A portable drone catapult has a rail in two lengths, joined by a sleeve that is fixed in one and slides into the other. This part locks the joint through the floors of rail and sleeve.

Heights are measured from the rail's underside.
- Rail floor: 0 to 3 mm. Sleeve floor: 3.2 to 10.5 mm. Both are aluminium that yields at 240 MPa, and are bored to suit this part.
- Each launch ends in a blow that pulls the lengths apart with up to 15 kN.
- Elastic cords run inside the rail, their undersides at 21.5 mm.
- Carriage axles pass below the rail, their tops at −6.5 mm.
- It goes in from below and is locked without tools. A hand reaches the sleeve's floor through a window above.
- Mud, wet grass, frequent dismantling.
- 300 a year.

The thin rail floor decides the diameter. An 8 mm pin would press on it with 15,000 / (8 × 3) = 625 MPa. A 19.9 mm shoulder brings that to 251 MPa, which a hole's edge can bear at about 1.6 times yield.

The shoulder is 9 mm long: it passes the rail's floor, enters the sleeve's, and ends 1.5 mm short of the inner face, so that a nut clamps the floors and not the shoulder. A 1 mm chamfer leads it in. Above it an M8 thread ends at 20 mm, under the cords, and takes a low round nut that fingers can turn. A relief 2.5 mm long lets the thread finish cleanly.

The head is 32 mm across, and its rim gets a straight knurl of 1 mm pitch, DIN 82 RAA 1, since a wet hand would slip on a smooth one. The knurl is a note on the drawing and isn't modelled. At 4.5 mm high the head clears the passing axles by 2 mm.

Only friction keeps the finger-tight nut from working loose under the launches' blows, and 1.6 turns at 1.25 mm pitch would let the head down those 2 mm, into the axles' path. A single-loop spring clip of 1.8 mm wire therefore goes through a 2 mm hole across the thread, 17 mm up, and lies flat over the nut, under the cords. The nut's designer is asked for a nut 5 mm high, since one of 8 mm would cover the hole. Its top lies at 15.5 mm, so a slack nut meets the clip once the head is down 18 − 1.8 − 15.5 = 0.7 mm, or 0.9 mm if the 0.2 mm between the floors has closed. The axles then still pass 1.1 mm under the head.

While the nut is tightened, the head is held with the hole along the rail, where the clip has room to slide in. A clip can be forgotten, or lost in the grass. Before the carriage is drawn back for each launch, it must therefore be seen in place through the window, the head tried by hand from below, and a slack nut tightened. Once the carriage is cocked, hands must stay out of the rail and of the carriage's path.

All but the clip's hole is round, so the pin is turned from bar; the hole is drilled across and deburred, so that the nut runs freely over it. Stainless 303 cuts well and needs no plating that handling would wear off.

The part in CadQuery (millimetres):

```python
"""Joint pin. Pushed up through the floors of rail and sleeve, and turned by its knurled head (straight knurl DIN 82 RAA 1 on the rim, not modelled). The carriage's lower axles pass 2 mm under it."""

import cadquery as cq

JOINT_SHOULDER = (19.9, 9)
JOINT_HEAD = (32, 4.5)
JOINT_THREAD = (8, 20)
JOINT_RELIEF = (6.2, 2.5)
JOINT_CLIP = (2, 17)  # hole across the thread for a spring clip over the nut, which is 5 mm high: bore and height


def turned(points):
    """A round piece about z from its half section (radius, z)."""
    return cq.Workplane("XZ").polyline(points).close().revolve(360, (0, 0), (0, 1))


(d, length), (head, high), (thread, top), (neck, relief) = JOINT_SHOULDER, JOINT_HEAD, JOINT_THREAD, JOINT_RELIEF

result = turned([(0, -high), (head / 2 - 0.5, -high), (head / 2, 0.5 - high), (head / 2, 0), (d / 2, 0), (d / 2, length - 1), (d / 2 - 1, length), (neck / 2, length), (neck / 2, length + relief),
               (thread / 2, length + relief), (thread / 2, top - 0.9), (neck / 2, top), (0, top)])

clip_bore, clip_z = JOINT_CLIP
result = result.cut(cq.Workplane("YZ", origin=(0, 0, clip_z)).circle(clip_bore / 2).extrude(thread / 2 + 1, both=True))
```
